Five of these stack end to end to form the stage chambers of a coolant pump, one every 24 mm. Datum: the floor on which the stage's loose diffuser lies.
- Motor end of the stack: stands on a shoulder at -4.5, around a spigot 83.9 mm across.
- Inlet end: seats in a recess 83.9 mm across and 2.4 deep, with a 2.4 mm corner radius, its bottom at 24.
- Outside: a tube of 86.4 mm bore.
- Inside: a plastic diffuser, 83.7 mm across and 18.2 high, which must never be squeezed.
- An impeller neck of 38 mm turns through the inlet end and presses there with up to 80 N.
- The next diffuser's seven 1.9 mm studs enter that end at radius 38, the first at 12.9 degrees.
- Clamping: 7 kN through the stack.
- 25,000 a year, in coolant.

A thin cup at 25,000 a year is presswork. I draw it in two stages from 0.8 mm 304, which stands coolant without a coating.

Each cup must both centre the next and carry 7 kN past the plastic. So the skirt is 85.6 mm across and the floor end necks to 83.9, with a step at 19.5. The next cup's rim slips over the neck with 0.05 mm a side and stands on the step. Drawing alone would leave the step's outer corner rounder than the sheet is thick, with no flat to stand on, so a coining stroke after the draw squares the step to R0.3 corners with a flat 0.25 mm wide between them.

The rim's inner edge is rounded to 0.3 mm, to clear the root radius. Rounded only 0.1 mm, it would catch there and hold the rim about 0.07 mm off the flat, and the clamp would slacken as the edge beds in. The rim bears on a ring 0.2 mm wide, about 53 mm², at 131 MPa, where annealed 304 yields at some 205 MPa. Inside, the step clears the diffuser by about 0.5 mm.

The floor's outer corner has a radius of 2.4 mm. That fits the recess and leaves two thicknesses inside, which is kind to the draw. A 38.8 mm eye gives the neck 0.4 mm a side. It and the seven 2.4 mm stud holes are pierced after drawing, so that they stay round and in place.

CAD program (build123d, mm):

```python
"""Bowl."""

from build123d import *

SPIGOT_L = 3
PITCH = 24
BOWL_T, BOWL_D, BOWL_NECK_D, BOWL_CORNER, STEP_R, EYE_HOLE = 0.8, 85.6, 83.9, 2.4, 0.3, 38.8
STUD_AT = (38, 12.9)
STUD_HOLE = 2.4
RETURN_VANES = 7
PLATE_T = 1.5
BOWL_LAP = SPIGOT_L + PLATE_T
STUDS = PolarLocations(STUD_AT[0], RETURN_VANES, STUD_AT[1]).locations


def outline(corners):
    """A face through corners (u, v) or (u, v, radius)."""
    with BuildSketch() as face:
        Polygon(*[c[:2] for c in corners], align=None)
        for u, v, radius in [c for c in corners if len(c) == 3]:
            fillet(face.vertices().sort_by_distance((u, v, 0))[0], radius)
    return face.sketch


def turned(corners):
    """A body of revolution about z through corners (r, z) or (r, z, radius)."""
    with BuildPart() as body:
        with BuildSketch(Plane.XZ):
            add(outline(corners))
        revolve(axis=Axis.Z)
    return body.part


def bowl_line(inset):
    """The bowl's outside from floor to rim, or a line that lies inset inside it. The next bowl's rim stands on the step, steel on steel."""
    neck, skirt, step = BOWL_NECK_D / 2 - inset, BOWL_D / 2 - inset, PITCH - BOWL_LAP - inset
    return [(neck, PITCH - inset, BOWL_CORNER - inset), (neck, step, STEP_R), (skirt, step, STEP_R), (skirt, -BOWL_LAP, STEP_R if inset else 0.1)]  # the rim's inner edge clears the step's root


with BuildPart() as bowl:
    add(turned([(EYE_HOLE / 2, PITCH), *bowl_line(0), *reversed(bowl_line(BOWL_T)), (EYE_HOLE / 2, PITCH - BOWL_T)]))
    with Locations(STUDS):
        Hole(STUD_HOLE / 2)

result = bowl.part
```
